Design the housing that joins a drone's motor to its arm and shelters the speed controller. Origin: where the upright rotor axis crosses the arm's axis; the arm comes from -x.

- Arm: 35 mm tube, 1 mm wall, ending at x = -49. Sleeve room to x = -115. The rotor must stand upright.
- Motor: 46 mm foot at z = 13, four M3 threads at x, y = ±13. Its 28 mm bearing must be kept from dropping out. The spinning bell, 89 mm across, starts at z = 15.5.
- Controller: 58 x 34 x 14 mm, top face at z = 5, screws at (0, ±24). It needs cooling.
- Three motor leads rise at x = 35, y = -7, 0 and 7.
- A 16 x 8 mm plug must pass into the tube.
- A cover closes the underside at z = -8, with M3 screws at x, y = ±23. It is a dish, with its inside floor at z = -15.8, and so clears the controller, which reaches z = -9.

Lift reaches 147 N, torque 5 N m. Spray and dust. 2400 a year.

A round box, a sleeve, bosses and cooling surfaces in one piece, 2400 times a year, point to die casting in A380. Seats and threads are machined, and the rest is powder coated.

The body is 89 mm across, flush with the bell, with walls of about 3 mm. Its 3.5 mm deck has a 46 mm recess that centres the motor, and a 25 mm hole that catches the 28 mm bearing by its outer ring.

The sleeve grips 54 mm of tube. It is slit on both sides and pinched by two M3 screws, because the thin tube wants even pressure. Lift puts 147 N × 76 mm = 11 N m on it. A cross bolt at x = -84 sets the rotor upright.

Two ribs reach down from the deck to the controller's top and take its heat through paste; three fins under the sleeve add surface. A 24 x 13 mm window passes the plug.

The part in build123d (millimetres):

```python
"""Pod."""

from functools import cache
from build123d import *

DRAFT = 1
SLEEVE_D = 40
SEAT_D = 35.06
SEAT_LEAD = 0.8
EAR_Y, EAR_H, EAR_L, EAR_BACK, EAR_SEAT = 24, 15, 8.4, 6, 6.8
SLIT_W, SAW_D, SAW_BACK = 1.5, 100, 12
BOLT_PAD = 20.2
POD_D, POD_RIM, POD_TOP, DECK_UNDER = 89, -8, 14, 10.5
POD_MOUTH, POD_SEAT = -103, -49
POD_BOLT_X = -84
POD_WALL_X, POD_WINDOW, POD_WINDOW_Z, POD_WINDOW_END = -43.8, (24, 13), 2, -36  # passes an XT60 plug
FINS_X, FIN_HALF, FIN_Z = (-47.5, -52.5, -57.5), 12, -23
COVER_SCREWS = [(x, y) for x in (-23, 23) for y in (-23, 23)]
ESC_TOP, ESC_SCREWS, ESC_RIB_X = 5, [(0, -24), (0, 24)], 21
PHASE_HOLES = [(35, y) for y in (-7, 0, 7)]
BASE_D, BASE_Z, BASE_SCREWS = 46, 13, [(x, y) for x in (-13, 13) for y in (-13, 13)]
UP, DOWN = (0, 0, 1), (0, 0, -1)
CUT, KEEP = Mode.SUBTRACT, Mode.INTERSECT


def rod(d, start, end):
    way = Vector(end) - Vector(start)
    return Solid.make_cylinder(d / 2, way.length, Plane(start, z_dir=way))


def cone(d0, d1, start, end):
    way = Vector(end) - Vector(start)
    return Solid.make_cone(d0 / 2, d1 / 2, way.length, Plane(start, z_dir=way))


def outline(corners, inset=0):
    """A face through corners (x, y) or (x, y, radius), drawn in all round by inset."""
    corners = [(*c, 0)[:3] for c in corners]
    if sum(a[0] * b[1] - a[1] * b[0] for a, b in zip(corners, corners[1:] + corners[:1])) < 0:
        corners.reverse()
    spots = []
    for before, (x, y, radius), after in zip(corners[-1:] + corners, corners, corners[1:] + corners[:1]):
        here = Vector(x, y)
        u, v = (here - Vector(before[:2])).normalized(), (Vector(after[:2]) - here).normalized()
        inward = Vector(-u.Y - v.Y, u.X + v.X) / (1 + u.dot(v))
        spots.append((here + inward * inset, radius and (radius - inset if u.cross(v).Z > 0 else radius + inset)))
    face = Face(Wire.make_polygon([spot for spot, _ in spots]))
    for spot, radius in spots:
        if radius:
            face = face.fillet_2d(radius, [face.vertices().sort_by_distance(spot)[0]])
    return face


def oblong(x0, x1, y0, y1, radius=0):
    return outline([(x0, y0, radius), (x1, y0, radius), (x1, y1, radius), (x0, y1, radius)])


def prism(plane, face, start, end, draft=0):
    """The face drawn from start to end along the plane's normal, narrowing by the draft."""
    if not draft:
        return Solid.extrude(plane.offset(start) * face, plane.z_dir * (end - start))
    solid = Solid.extrude_taper(face, (0, 0, abs(end - start)), draft)
    return plane.offset(start) * (solid if end > start else solid.mirror(Plane.XY))


def parted(plane, face, depth):
    """The face drawn to both sides of a die's parting plane, with draft."""
    return prism(plane, face, 0, depth, DRAFT) + prism(plane, face, 0, -depth, DRAFT)


def turned(corners):
    """An outline in radius and z, revolved about z."""
    return Solid.revolve(Plane.XZ * outline(corners), 360, Axis.Z)


PITCH = {3: 0.5, 4: 0.7, 5: 0.8, 6: 1, 10: 1}


def hole(at, along, d, depth, **more):
    return {"at": list(at), "along": list(along), "d": d, "depth": depth, **more}


def tapped(at, along, m, depth):
    return hole(at, along, round(m - PITCH[m], 1), depth + 3 * PITCH[m], tap=m, tap_depth=depth, pitch=PITCH[m])


def drilled(holes):
    """What drills, reamers and taps take out."""
    cuts = []
    for h in holes:
        at, way = Vector(h["at"]), Vector(h["along"])
        cuts.append(rod(h.get("ream", h["d"]), at, at + way * h["depth"]))
        if "tap" in h:
            cuts.append(rod(h["tap"], at, at + way * h["tap_depth"]))
    return cuts


def seat_core(mouth, floor):
    return cone(SEAT_D - 0.6, SEAT_D - 2.4, (mouth, 0, 0), (floor + (0.5 if mouth > floor else -0.5), 0, 0))


def clamp_cuts(mouth, floor):
    """The bored seat with its lead-in, the sawn slit and the holes of the two pinch screws."""
    way = 1 if mouth > floor else -1
    x, saw = mouth - way * EAR_BACK, mouth + way * SAW_BACK
    cuts = [rod(SEAT_D, (mouth + way, 0, 0), (floor, 0, 0)), cone(SEAT_D + 2 * (SEAT_LEAD + 1), SEAT_D, (mouth + way, 0, 0), (mouth - way * SEAT_LEAD, 0, 0))]
    cuts.append(rod(SAW_D, (saw, 0, -SLIT_W / 2), (saw, 0, SLIT_W / 2)))
    for y in (-EAR_Y, EAR_Y):
        cuts += [rod(6, (x, y, EAR_SEAT), (x, y, 12)), rod(3.4, (x, y, 0), (x, y, 12)), rod(3, (x, y, -10), (x, y, 0))]
    return cuts


@cache
def pod_room():
    """The inside of the pod, and the room of the cover under its rim."""
    r = POD_D / 2
    with BuildPart() as room:
        add(turned([(0, FIN_Z - 2), (r - 0.3, FIN_Z - 2), (r - 1, POD_RIM), (r - 2.6, POD_RIM), (r - 3.3, DECK_UNDER, 1.5), (0, DECK_UNDER)]))
        for x, y in COVER_SCREWS:
            add(cone(7, 8.2, (x, y, POD_RIM), (x, y, DECK_UNDER)), mode=CUT)
        for x, y in ESC_SCREWS:
            add(cone(7, 7.6, (x, y, ESC_TOP), (x, y, DECK_UNDER)), mode=CUT)
        for x in (-ESC_RIB_X, ESC_RIB_X):  # ribs that take the controller's heat, through paste
            add(prism(Plane.XY, oblong(x - 2.25, x + 2.25, -15, 15, 2), DECK_UNDER, ESC_TOP, 2), mode=CUT)
        add(cone(25.2, 24.8, (0, 0, DECK_UNDER), (0, 0, BASE_Z)))  # the deck holds the lower bearing by its outer ring
    return room.part


def pod_core():
    """The tube's seat, and a pocket behind its floor that keeps the wall even."""
    return seat_core(POD_MOUTH - 1, POD_SEAT) + prism(Plane.YZ, oblong(-15.4, 15.4, -7.5, 11.5, 9), POD_SEAT - 0.5, POD_WALL_X, 3)


@cache
def pod_casting():
    r, ear_x = POD_D / 2, POD_MOUTH + EAR_BACK
    with BuildPart() as part:
        add(rod(SLEEVE_D, (POD_MOUTH - 1, 0, 0), (-36, 0, 0)))
        add(parted(Plane.XY, oblong(POD_MOUTH, 0, -30, 30), 25), mode=KEEP)
        add(turned([(0, POD_RIM), (r - 0.2, POD_RIM), (r, 0), (r - 0.3, POD_TOP), (0, POD_TOP)]))
        for x in FINS_X:  # cooling fins under the sleeve
            add(prism(Plane.XY, oblong(x - 1.4, x + 1.4, -FIN_HALF, FIN_HALF), -12, FIN_Z, 2.5))
        add([cone(8, 7, (POD_BOLT_X, 0, s * 17), (POD_BOLT_X, 0, s * BOLT_PAD)) for s in (-1, 1)])  # pads of the cross bolt, which sets the rotor's axis upright
        web = [(ear_x, 21.5), (-58, 21.5, 34), (-28, 33)]
        add(parted(Plane.XY, outline(web + [(x, -y, *rest) for x, y, *rest in web[::-1]]), 3))
        add(parted(Plane.XY, oblong(ear_x - EAR_L / 2, ear_x + EAR_L / 2, -EAR_Y - 4.5, EAR_Y + 4.5, 3.5), EAR_H / 2))
        add(cone(POD_D + 2, POD_D + 2.6, (0, 0, POD_TOP), (0, 0, POD_TOP + 8)), mode=CUT)  # the bell's room
        add(cone(BASE_D + 0.3, BASE_D + 0.4, (0, 0, BASE_Z), (0, 0, POD_TOP)), mode=CUT)  # pilot of the motor base
        add([pod_room(), pod_core()], mode=CUT)
    return part.part


POD_HOLES = ([hole((x, y, DECK_UNDER), UP, 3.4, 5) for x, y in BASE_SCREWS] + [hole((x, y, DECK_UNDER), UP, 4, 6) for x, y in PHASE_HOLES]
             + [tapped((x, y, POD_RIM), UP, 3, 8) for x, y in COVER_SCREWS] + [tapped((x, y, ESC_TOP), UP, 3, 5) for x, y in ESC_SCREWS]
             + [hole((POD_BOLT_X, 0, BOLT_PAD + 0.1), DOWN, 3.2, 44)])

with BuildPart() as part:
    add(pod_casting())
    add(clamp_cuts(POD_MOUTH, POD_SEAT) + drilled(POD_HOLES), mode=CUT)
    with BuildSketch(Plane.YZ.offset(POD_SEAT - 1)):
        with Locations((0, POD_WINDOW_Z)):
            SlotOverall(*POD_WINDOW)
    extrude(amount=POD_WINDOW_END - POD_SEAT + 1, mode=CUT)

result = part.part
```
